We need a holder for the small front wheels of a track carriage, two per machine, 600 a year. The wheel must be locked straight on a track, yet be free to turn about the upright axis when unlocked, without the holder dropping out.

Your datum is the underside of the carriage's lug. The lug is 29 mm across and has an upright 10 mm reamed hole, 24 mm deep. An M5 wing screw enters it from the front, 17 mm above the datum; its tip is 4 mm in diameter. The wheel is 26 mm in diameter and 9 mm wide, on a 5 mm pin whose axis crosses the upright axis 17 mm below the datum.

Cross straps of the track pass 23 mm below the datum, starting 6 mm to one side of the axis. The wheel carries up to 60 N. Expect spatter and dust.

Everything lies on one upright axis, so I turn the fork from a single free-cutting bar and zinc it against rust.

The 22 mm head butts against the lug and takes the 60 N there, so the stem only guides. The stem is 9.96 mm by 23 mm. Around the screw's height it has a groove 6 mm wide, turned down to 7 mm. The 4 mm tip clamps on the groove's floor; backed off a turn, it still stands in the groove and holds the fork up while it swivels.

A 10 mm slot gives the wheel 0.5 mm each side. It stops 3 mm below the shoulder, 1 mm above the wheel. The prongs end 21 mm down, which keeps them 2 mm off the straps and leaves metal below the pin. The pin's hole is reamed 4.97 mm, so the pin presses into both prongs.

CAD program (build123d, mm):

```python
"""Castor fork."""

from collections import namedtuple
from math import hypot, radians, tan
from build123d import *

LEFT = (-1, 0, 0)
SIDES = (-1, 1)
PITCH = {3: 0.5, 4: 0.7, 5: 0.8, 6: 1.0, 8: 1.25, 12: 1.5}  # ISO metric; M12 is the gland thread of EN 60423
RUN = 0.04
LEAD_IN = 0.5
DRILL_POINT = 140
DOWEL_FIT = 0.03
Bore = namedtuple("Bore", "kind at way d depth through sink seat", defaults=(False, 0, None))
RAIL_H = 10
GROOVE_H = 4
TREAD_Z = RAIL_H - GROOVE_H
RIM_Z = 36
LOCK_Z = 53
CASTOR_D, FORK_D, FORK_H, FORK_SLOT, FORK_THROAT, STEM_L, CASTOR_PIN = 26, 22, 21, 10, 3, 23, 5
STEM_GROOVE_D, STEM_GROOVE_W = 7, 6  # the wing screw's tip stands in this groove, and keeps the fork in its lug when slack
STEM_GROOVE_Z = [LOCK_Z - RIM_Z + s * STEM_GROOVE_W / 2 for s in SIDES]
CASTOR_Z = TREAD_Z + CASTOR_D / 2
FORK_HOLES = [Bore("ream", (FORK_D / 2, 0, CASTOR_Z - RIM_Z), LEFT, CASTOR_PIN - DOWEL_FIT, FORK_D, True)]


def outline(points, plane=Plane.XY):
    return Face(Wire.make_polygon([plane.from_local_coords(p) for p in points]))


def slab(x0, y0, x1, y1, r=0, plane=Plane.XY):
    face = outline([(x0, y0), (x1, y0), (x1, y1), (x0, y1)], plane)
    return face.fillet_2d(r, face.vertices()) if r else face


def centred(w, h, r=0, plane=Plane.XY):
    return slab(-w / 2, -h / 2, w / 2, h / 2, r, plane)


def level(z):
    return Plane.XY.offset(z)


def spin(points, plane=Plane.XY, mode=Mode.ADD):
    """Revolves (diameter, z) points about the plane's z axis."""
    points = [p for p, before in zip(points, [points[-1], *points]) if hypot(p[0] - before[0], p[1] - before[1]) > 1e-6]
    return revolve(outline([(d / 2, 0, z) for d, z in points], plane), Axis(plane.origin, plane.z_dir), mode=mode)


def stepped(z0, steps, bore=0, edge=LEAD_IN):
    """A turned piece from z0 through (diameter, z at its end) steps, its outer edges and its bore chamfered."""
    points, ds = [], [bore, *(d for d, _ in steps), bore]
    for before, (d, z1), after, z in zip(ds, steps, ds[2:], [z0, *(z for _, z in steps)]):
        points += [(d - 2 * edge, z), (d, z + edge)] if d - before > 4.5 * edge else [(d, z)]
        points += [(d, z1 - edge), (d - 2 * edge, z1)] if d - after > 4.5 * edge else [(d, z1)]
    mouth = 0.3 * bool(bore)
    spin([(bore, z0 + mouth), (bore + 2 * mouth, z0), *points, (bore + 2 * mouth, z1), (bore, z1 - mouth)])


def drilled_depth(hole):
    """How deep the drill's full diameter goes: past a blind thread or reamed seat."""
    return hole.depth + (0 if hole.through else {"tap": 1.5 * PITCH.get(hole.d, 0) + 0.1, "ream": 0.6}.get(hole.kind, 0))


def drill_size(hole):
    """The stock drill, in steps of 0.05."""
    return round(20 * (hole.d - {"tap": PITCH.get(hole.d, 0), "ream": 0.2}.get(hole.kind, 0))) / 20


def bore_out(holes):
    cuts = []
    for h in holes:
        core, deep = drill_size(h), drilled_depth(h)
        mouth = [(h.seat[0], 0), h.seat, (h.d, h.seat[1])] if h.seat else [(h.sink, 0), (h.d, (h.sink - h.d) / 2)] if h.sink else [(h.d, 0)]
        point = core / 2 / tan(radians(DRILL_POINT / 2))
        floor = [(0, h.depth)] if h.through or h.kind in ("bore", "mill") else [(core, h.depth), (core, deep), (0, deep + point)]
        cuts.append(spin([(0, 0), *mouth, (h.d, h.depth), *floor], Plane(h.at, z_dir=h.way), Mode.PRIVATE))
    if cuts:
        add(cuts, mode=Mode.SUBTRACT)


with BuildPart() as fork:
    stepped(-FORK_H, [(FORK_D, 0), (10 - RUN, STEM_L)])
    spin([*((STEM_GROOVE_D, z) for z in STEM_GROOVE_Z), *((FORK_D, z) for z in STEM_GROOVE_Z[::-1])], mode=Mode.SUBTRACT)
    extrude(centred(FORK_SLOT, 2 * FORK_D, plane=level(-FORK_THROAT)), -FORK_H, mode=Mode.SUBTRACT)
    bore_out(FORK_HOLES)

result = fork.part
```
